- Fixed foot of a 1.2 t robot arm, which turns on it about a vertical axis. Heights are from the floor.
- Floor: eight M24 anchors on a 936 mm circle, 9° either side of each diagonal; two 20 mm pins on one diagonal.
- Turning reducer: a fixed face 360 mm across at height 190, with twelve M16 threads on a 300 mm circle. A cable sleeve, 100 mm outside and 90 inside, stands in its centre.
- Two end-stop buffers, 80 × 80 mm with M12 studs, centred 338 mm from the axis at height 184. Their faces stand 34.5° either side of the rear. The finger of a loose stop ring meets them; the ring, 510 mm outside, 432 inside and 20 thick, lies round the pedestal at height 174.
- Cables enter at the rear and lie in a loop inside the foot. They must be reachable from one side with the robot anchored.
- Left and right are as seen from behind. Rear: a connector box on four M6 screws, 224 × 52 mm apart, and two M8 earth studs, 180 mm to the left at height 32 and 104 mm to the right at height 52. Left: a hatch cover on four M6 screws, 236 × 42 mm apart.
- Cable pan under the loop: top at height 11, four M6 screws on a 752 mm circle.
- Cover band round the foot's upper edge: 836 mm inside, eight M6 screws at height 111.
- Reducer oil: drains from the fixed face, 142 mm left of the axis, to a pipe with an M16 × 1.5 thread at height 158 on the left.
- Gauge post: M12, standing at height 242, 332 mm from the axis and 54° to the right of the rear.
- Worst loads: 24 kN m tilting, 11 kN m about the axis.
- Sawdust and splashed water.
- 1,000 a year.

The foot must carry tilting loads from a 360 mm face out to a 936 mm anchor circle, with a cable loop underneath. A hollow, open-bottomed casting in ductile iron does both, and sand moulds suit 1,000 a year.

The corners stay solid, with 44 mm of iron under each anchor head. A shell mostly 12 to 22 mm thick rises from them to the pedestal. There the reducer sits in a 4 mm deep recess and is bolted from below through 27 mm of iron. Tilting pulls each M16 screw with 4 × 24 / (12 × 0.3) = 27 kN, well below its preload.

Each buffer backs onto a cast abutment that runs down into the shell. A 150 × 62 mm window at the rear admits the cables, and a 200 × 68 mm one in the side gives access to the loop. Both open in cast flats. Six 8 mm holes drain the ledge round the pedestal. The ledge falls outward, so they lie near its rim, on a 780 mm circle, and leave under 1 mm of water against the cover band. On a 660 mm circle they would sit 3 mm above the rim, and water could stand that deep.

The model, in CadQuery:

```python
"""Base."""

import math
import cadquery as cq

RANGE = {"A1": (-185, 185)}
STOCK = 4  # machining stock on castings
DRAFT = 1.5
X, Y, Z = cq.Vector(1, 0, 0), cq.Vector(0, 1, 0), cq.Vector(0, 0, 1)
CENTRE = [(0, 0)]


def frame(origin, z, x):
    return cq.Plane(cq.Vector(origin), cq.Vector(x), cq.Vector(z))


def polar(radius, angle):
    return radius * math.cos(math.radians(angle)), radius * math.sin(math.radians(angle))


def ring(circle, count, start=0.5):
    """Points on a bolt circle; start is in steps."""
    return [polar(circle / 2, 360 * (k + start) / count) for k in range(count)]


def grid(xs, ys):
    return [(x, y) for x in xs for y in ys]


PITCH = {3: 0.5, 4: 0.7, 5: 0.8, 6: 1, 8: 1.25, 10: 1.5, 12: 1.75, 16: 2, 20: 2.5, 24: 3}
CLEAR = {3: 3.4, 4: 4.5, 5: 5.5, 6: 6.6, 8: 9, 10: 11, 12: 13.5, 16: 17.5}
ZERO_REACH = 30
BUFFER_LENGTH, BUFFER_STUD = 80, 12
STOP_MARGIN = 1.5

RV1_OUT, RV1_OUT_BOLTS, RV1_OUT_M, RV1_OIL_WAYS = 360, ring(300, 12), 16, [(0, 142)]
PILOT = 4  # depth of the recess that centres each reducer's output
FOOT_W, FOOT_R, ANCHOR_Z = 850, 505, 44
ANCHORS = [polar(468, corner + side) for corner in (45, 135, 225, 315) for side in (-9, 9)]
FLOOR_PINS = [polar(468, 45), polar(468, 225)]
BAND_Z0 = 100
BAND_R0 = 418
COLLAR_H = 22
BAND_SCREWS = [frame((*p, BAND_Z0 + 11), (*p, 0), Z) for p in ring(2 * BAND_R0, 8)]
A1_Z = 190  # output face of the first reducer
SLEEVE_D = 100
SLEEVE_BORE = 90
SLEEVE_Z0 = 168
BASE_PAD_X, BASE_WINDOW = -421, (150, 62, 52)  # window: width, height, its middle above the floor
BASE_UNDER, BASE_REAR = frame((0, 0, 0), -Z, X), frame((BASE_PAD_X, 0, 0), -X, -Y)
BASE_BOX_SCREWS = grid((-112, 112), (26, 78))
EARTH_STUDS, EARTH_STUD = {"outer": (-180, 32), "inner": (104, 52)}, (40, 12)  # length, and how deep it is screwed in
HATCH, HATCH_WINDOW, HATCH_SCREWS = frame((0, -BASE_PAD_X, 0), Y, -X), (200, 68, 51), grid((-118, 118), (22, 64))
PAN_Z = 11
PAN_R = 376
PAN_SCREWS = ring(2 * PAN_R, 4)
BASE_BOLT_Z, BASE_DRAINS = 163, ring(780, 6)  # the drains lie near the rim of the ledge, which falls outward
STOP_RING = (510, 430, 20)
STOP_RING_Z = 174
FINGER_HALF = 9
A1_LUG = [(STOP_RING_Z + 2, 262, 294, 10), (276, 259, 297, 10.8), (290, 250, 297.5, 11.2), (328, 246, 299, 12)]  # height, radii, half angle
RING_SWING, A1_BUFFER_R, A1_BUFFER_Z = RANGE["A1"][1] + STOP_MARGIN + FINGER_HALF + A1_LUG[0][3] - 180, 338, STOP_RING_Z + STOP_RING[2] / 2
A1_STOPS = {s: cq.Location(cq.Vector(0, 0, 0), Z, 180 + s * (RING_SWING + FINGER_HALF)) for s in (-1, 1)}
A1_BUFFERS = [place * frame((A1_BUFFER_R, s * BUFFER_LENGTH, A1_BUFFER_Z), (0, *polar(1, 90 + s * (90 - DRAFT))), X).location for s, place in A1_STOPS.items()]
A1_ABUTMENT = [(118, 293, 382, [(352, 160), (272, 262), (225, 225), (262, 160)]), (246, 297, 378, [(360, 120), (338, 146), (276, 140), (284, 114)])]  # height, its face from and to, the outline behind
NOTCH_POST_H, A1_ZERO_R, A1_NOTCH_ANGLE, A1_ZERO_Z = 72, 332, 234, 344
A1_NOTCH, A1_POST_Z = polar(A1_ZERO_R, A1_NOTCH_ANGLE), A1_ZERO_Z - ZERO_REACH - NOTCH_POST_H
DRAIN_Y, DRAIN_Z = 262, 158
DRAIN, DRAIN_PIPE = frame((0, DRAIN_Y, DRAIN_Z), Y, X), (16, 9, -13, 140)  # the first reducer's oil drain: pipe, bore and ends


def outline(points, radius=0):
    """A closed polygon; corners off the axis are rounded."""
    wire = cq.Wire.makePolygon([cq.Vector(*p) for p in points], close=True)
    if not radius:
        return wire
    face = cq.Face.makeFromWires(wire)
    return face.fillet2D(radius, [v for v in face.Vertices() if abs(v.X) > 0.01]).outerWire()


def revolved(profile, radius=0):
    """A solid about z from (r, z) points; corners off the axis are rounded."""
    wire = outline([(r, 0, z) for r, z in profile], radius)
    return cq.Workplane("XZ").add(wire).toPending().revolve(360, (0, 0, 0), (0, 1, 0))


def drafted(w, h, radius, at, z0, z1, angle=DRAFT):
    """A rounded block that narrows both ways from its middle plane."""
    lean = 2 * math.tan(math.radians(angle))
    x, y, middle = at
    wires = []
    for z in (z0, 0, z1):
        a, b = (w - lean * abs(z)) / 2, (h - lean * abs(z)) / 2
        wires.append(outline([(x + i * a, y + j * b, middle + z) for i, j in ((-1, -1), (1, -1), (1, 1), (-1, 1))], radius))
    return cq.Workplane(obj=cq.Solid.makeLoft(wires, True))


def a1_abutment(side):
    wires = []
    for z, r0, r1, behind in A1_ABUTMENT:
        face = BUFFER_LENGTH + (z - A1_BUFFER_Z) * math.tan(math.radians(DRAFT))
        wires.append(outline([(x, side * y, z) for x, y in [(r0, face), (r1, face), *behind]]))
    return cq.Workplane(obj=cq.Solid.makeLoft(wires, True).moved(A1_STOPS[side]))


def pear(a, ra, b, rb, z0, z1):
    """Two circles on the x axis and their outer tangents."""
    lean = (ra - rb) / (b - a)
    rise = math.sqrt(1 - lean * lean)
    return (
        cq.Workplane("XY", origin=(0, 0, z0))
        .moveTo(a + ra * lean, ra * rise)
        .threePointArc((a - ra, 0), (a + ra * lean, -ra * rise))
        .lineTo(b + rb * lean, -rb * rise)
        .threePointArc((b + rb, 0), (b + rb * lean, rb * rise))
        .close()
        .extrude(z1 - z0)
    )


def window(side, w, h, z):
    return (
        cq.Workplane(side)
        .workplane(offset=-40)
        .center(0, z)
        .placeSketch(cq.Sketch().rect(w, h).vertices().fillet(20))
        .extrude(70)
    )


def hole(kind, d, z, depth, pitch=None):
    """Threads stand at their major diameter; the tap drill goes three pitches on, the drill before a reamer 2 mm."""
    r, end = d / 2, z - depth
    if kind == "flat":
        return revolved([(0, z), (r, z), (r, end), (0, end)])
    pitch = pitch or PITCH.get(d, 0)
    core, past = {"drill": (r, 0), "tap": (r - pitch / 2, 3 * pitch), "ream": (r - 0.125, 2)}[kind]
    step = [(core, end), (core, end - past)] if past else []
    return revolved([(0, z), (r, z), (r, end), *step, (0, end - past - core * math.tan(math.radians(20)))])


def seat(d, z, top, lead=0):
    """A bore or a faced ring with its floor at z."""
    if lead:
        return revolved([(0, z), (d / 2, z), (d / 2, top - lead), (d / 2 + lead, top), (0, top)])
    return cq.Workplane("XY", origin=(0, 0, z)).circle(d / 2).extrude(top + 0.5 - z)


def spigot(d, z, top, outer):
    """A register, cut in from outer."""
    return cq.Workplane("XY", origin=(0, 0, z)).circle(outer / 2).circle(d / 2).extrude(top - z)


def mouth(d, z, r):
    """The rounded edge of a bore."""
    x, y = polar(r, 135)
    return (
        cq.Workplane("XZ")
        .moveTo(0, z - r)
        .lineTo(d / 2, z - r)
        .threePointArc((d / 2 + r + x, z - r + y), (d / 2 + r, z))
        .lineTo(0, z)
        .close()
        .revolve(360, (0, 0, 0), (0, 1, 0))
    )


def machine(body, side, *features):
    """Take away the machining of one side: tools, each with the points it works at."""
    tools = [tool.val().moved(side * cq.Location(cq.Vector(*p))) for tool, at in features for p in at]
    return body.cut(cq.Workplane("XY").newObject(tools), clean=False)


# casting
top = A1_Z + PILOT + STOCK
base = revolved([
    (0, -STOCK), (FOOT_R, -STOCK), (FOOT_R - 1.5, 30), (FOOT_R - 4, 37), (FOOT_R - 10, 43), (442, 78), (430, 89),
    (BAND_R0 + 6, BAND_Z0 + 3), (BAND_R0 + 3.5, BAND_Z0 + 6), (BAND_R0 + 3, BAND_Z0 + COLLAR_H), (305, 126), (290, 131),
    (235, 167), (234, STOP_RING_Z + 3), (220, STOP_RING_Z + STOCK), (219, top), (0, top)])
for s in A1_STOPS:
    base = base.union(a1_abutment(s))
base = (
    base
    .union(drafted(32, 100, 6, (0, DRAIN_Y - 49, 130), -1, 41))
    .intersect(drafted(FOOT_W, FOOT_W, 20, (0, 0, -STOCK), -10, 270, 1.2))
)
for side in (BASE_REAR, HATCH):  # flats for the connector box and the hatch cover
    base = base.cut(cq.Workplane(side).center(0, 50).rect(600, 120).extrude(10))

# rooms
lug = pear(PAN_R, 14, PAN_R * 1.2, 18, PAN_Z, 130)
lugs = cq.Workplane("XY").newObject([lug.rotate((0, 0, 0), (0, 0, 1), angle).val() for angle in (45, 135, 225, 315)])
drain_rib = drafted(30, 130, 8, (0, 190, 160), -16, 1)
foot_room = (
    revolved([(0, -40), (435, -40), (436, -STOCK), (435, 44), (425, 54), (0, 54)])
    .intersect(drafted(800, 800, 0, (0, 0, -STOCK), -50, 70))
    .cut(lugs)
)
main_room = (
    revolved([(0, -40), (406, -40), (407, -STOCK), (402, 107), (290, 115), (205, 158), (41, 158), (39, 240), (0, 240)], 8)
    .cut(lugs)
    .cut(drain_rib)
)
base = (
    base
    .cut(foot_room)
    .cut(main_room)
    .cut(window(BASE_REAR, *BASE_WINDOW))
    .cut(window(HATCH, *HATCH_WINDOW))
)

# underside
base = machine(base, BASE_UNDER.location, (hole("drill", 8, -100, 30), BASE_DRAINS))  # drain holes
base = machine(
    base, BASE_UNDER.location,
    (seat(1020, 0, STOCK), CENTRE),  # floor face
    (hole("flat", 28, -158, BASE_BOLT_Z - 158), RV1_OUT_BOLTS),  # bolt seats
    (seat(SLEEVE_BORE, -SLEEVE_Z0 - 2, -158), CENTRE),  # cable way
    (mouth(SLEEVE_BORE, -158, 8), CENTRE),
    (hole("tap", 6, -PAN_Z, 12), PAN_SCREWS),  # pan screws
    (hole("ream", 20, 0, 72), FLOOR_PINS),  # locating pins
)

# top
base = machine(
    base, cq.Location(),
    (seat(450, A1_Z + PILOT, A1_Z + PILOT + STOCK), CENTRE),  # pedestal
    (seat(RV1_OUT, A1_Z, A1_Z + PILOT, lead=0.8), CENTRE),  # reducer pilot
    (seat(SLEEVE_D, SLEEVE_Z0, A1_Z, lead=0.8), CENTRE),  # sleeve seat
    (spigot(STOP_RING[1], STOP_RING_Z, A1_Z + PILOT, STOP_RING[1] + 40), CENTRE),  # stop ring seat
    (seat(34, A1_POST_Z, A1_POST_Z + STOCK), [A1_NOTCH]),  # notch post seat
    (hole("tap", 12, A1_POST_Z, 18), [A1_NOTCH]),  # notch post
    (hole("drill", 11, A1_Z, A1_Z - DRAIN_Z + 3), RV1_OIL_WAYS),  # oil drain
    (spigot(2 * BAND_R0 - 0.6, BAND_Z0, BAND_Z0 + COLLAR_H + 2, 2 * BAND_R0 + 30), CENTRE),  # band collar
    (hole("drill", CLEAR[RV1_OUT_M], A1_Z, 32), RV1_OUT_BOLTS),  # reducer bolts
    (seat(52, ANCHOR_Z, 79), ANCHORS),  # anchor seats
    (hole("drill", 25, ANCHOR_Z, ANCHOR_Z + 1), ANCHORS),  # M24 anchors
)

# rear
base = machine(
    base, BASE_REAR.location,
    (hole("tap", 6, 0, 12), BASE_BOX_SCREWS),  # connector box
    (hole("tap", 8, 0, EARTH_STUD[1] + 2), list(EARTH_STUDS.values())),  # earth studs
)

# hatch
base = machine(base, HATCH.location, (hole("tap", 6, 0, 12), HATCH_SCREWS))  # cover screws

# collar
for place in BAND_SCREWS:
    base = machine(base, place.location, (hole("tap", 6, 0, 12), CENTRE))  # band screw

# drain
base = machine(
    base, DRAIN.location,
    (hole("drill", 11, 1, 123), CENTRE),  # oil drain
    (hole("tap", DRAIN_PIPE[0], 1, 17, 1.5), CENTRE),  # drain pipe
)

# buffer seats
for place in A1_BUFFERS:
    base = machine(base, place, (hole("tap", BUFFER_STUD, 0, BUFFER_STUD + 3), CENTRE))  # buffer stud

result = base
```
